This is the visible cover of a centrifuge's hinged lid. It sits on a steel plate 243.6 mm wide and 297.8 mm long, with a hinge tail behind it, and should hide the plate's other edges.

Datum is the plate's top face, its centre line and its front edge. M4 screws come up through the plate and stand 6 mm above it. They are 109 mm either side of centre, 31.3, 153.3 and 263.3 mm from the front edge. The closed lid lies between two fixed shoulders of the case, 246 mm apart at plate level, and should look flush with them. Their tops are about 11 mm above the plate at the front, 38 mm halfway and 42 mm at the rear. A fixed strip of the case crosses in front of the lid, 1.3 mm ahead of the plate's front edge, with its top about 10 mm above the plate. Nothing may stand more than 80 mm above the plate.

A leaning hand presses on the top with 100 N. The surface is wiped with 70 % ethanol, and the safety standard calls for flame class V-0. We build 3,000 machines a year, with one cover each.

At 3,000 a year, a domed cover with its screw bosses is best injection moulded in one piece. PC-ABS V0 gives the flame class and is tough enough for a case part.

It is an open shell with 3 mm walls. The top follows the shoulders and rises from about 10 mm at the front to about 50 mm at its highest. A channel 2 mm deep runs along the middle. The 100 N push on the top is to be tested.

The rim measures 244.6 × 298.8 mm, so it stands 0.5 mm beyond the plate everywhere but at the hinge tail, and hides the steel edge. That leaves about 0.8 mm to each shoulder and to the strip in front. The side walls lean in by 0.6° to release from the mould.

Six bosses, 9 mm across at the foot, take M4 threaded inserts 6 mm long. Each bore runs on to 2 mm below the outer surface, because a solid boss would leave a sink mark on top. The bore alone is not enough: the boss walls are still 2.3 to 2.8 mm thick where they meet the top, and over about 1.8 mm, 60 % of the 3 mm wall, a sink mark is likely. So a groove about 2 mm wide and 1 mm deep runs round each boss in the top's inner face. With 2 mm of top left on both sides of a 2.8 mm boss wall, the largest circle that fits in where they meet is (1.4² + 2²) / 2 = 3.0 mm across, no thicker than the plain wall; without the groove it would be 3.4 mm. A mark is then unlikely, and the first mouldings will show. The 100 N test must include a push beside a boss, where the top is thinnest.

CAD program (CadQuery, mm):

```python
"""Lid skin.

The plate's top face lies at z = 219, its front edge at y = 16.7 and its centre line at x = 0; y runs to the rear.
"""

import cadquery as cq

SIDES = (-1, 1)
WALL = 3
DRAFT = 0.6
INSIDE_R = WALL / 2
REAR_Y = 315
DOME = [(10, 228, 229), (170, 254, 266.5), (330, 258, 267)]  # y, height at the side, height of the crown
CHANNEL = [(0, 2), (25, 2), (48, 2), (58, 1.7), (72, 0.3), (82, 0), (100, 0), (125, 0), (160, 0)]  # along the lid: x, depth
LID_Z = 217
LID_T = 2
LID_X = 122.3
LID_Y = 16.2
LID_CORNER = 4
LID_BOSSES = [(s * 109, y) for s in SIDES for y in (48, 170, 280)]


def turned(points):
    """A half section (r, z) revolved about z."""
    return cq.Workplane("XZ").polyline(points).close().revolve(360, (0, 0), (0, 1))


def dome(t, channel=False):
    """All that lies t under the top of the machine."""
    sections = []
    for y, side, crown in DOME:
        half = [(x, crown - (crown - side) * (x / 145) ** 2 - channel * depth - t) for x, depth in CHANNEL]
        top = [(-x, z) for x, z in half[:0:-1]] + half
        section = cq.Workplane("XZ", origin=(0, y, 0)).spline(top).lineTo(160, 100).lineTo(-160, 100).close()
        sections.append(section.val())
    return cq.Workplane(obj=cq.Solid.makeLoft(sections))


def lid_body(t):
    outline = (
        cq.Sketch()
        .rect(2 * (LID_X - t), REAR_Y - LID_Y - 2 * t)
        .vertices()
        .fillet(INSIDE_R + 1 if t else LID_CORNER)
        .reset()
    )
    return (
        cq.Workplane("XY", origin=(0, (LID_Y + REAR_Y) / 2, LID_Z + LID_T))
        .placeSketch(outline)
        .extrude(70, taper=DRAFT)
        .intersect(dome(t, channel=True))
        .faces(">Z")
        .edges()
        .fillet(INSIDE_R if t else 1)
    )


def at_bosses(body):
    """The body at each boss of the lid."""
    places = [cq.Vector(x, y, LID_Z + LID_T) for x, y in LID_BOSSES]
    return cq.Workplane(obj=cq.Compound.makeCompound([body.val().translate(p) for p in places]))


# for threaded inserts
bosses = at_bosses(turned([(0, 0), (4.5, 0), (5.1, 60), (0, 60)])).intersect(dome(WALL / 2))
pilots = at_bosses(turned([(0, 0), (2.5, 0), (2.5, 6), (1.9, 60), (0, 60)]))
# thin the top in and round each boss against sink marks; what the boss leaves free is the groove
recesses = at_bosses(turned([(0, 0), (7.1, 0), (6.5, 60), (0, 60)])).intersect(dome(WALL - 1))

result = lid_body(0).cut(lid_body(WALL)).cut(recesses).union(bosses.cut(pilots))
```
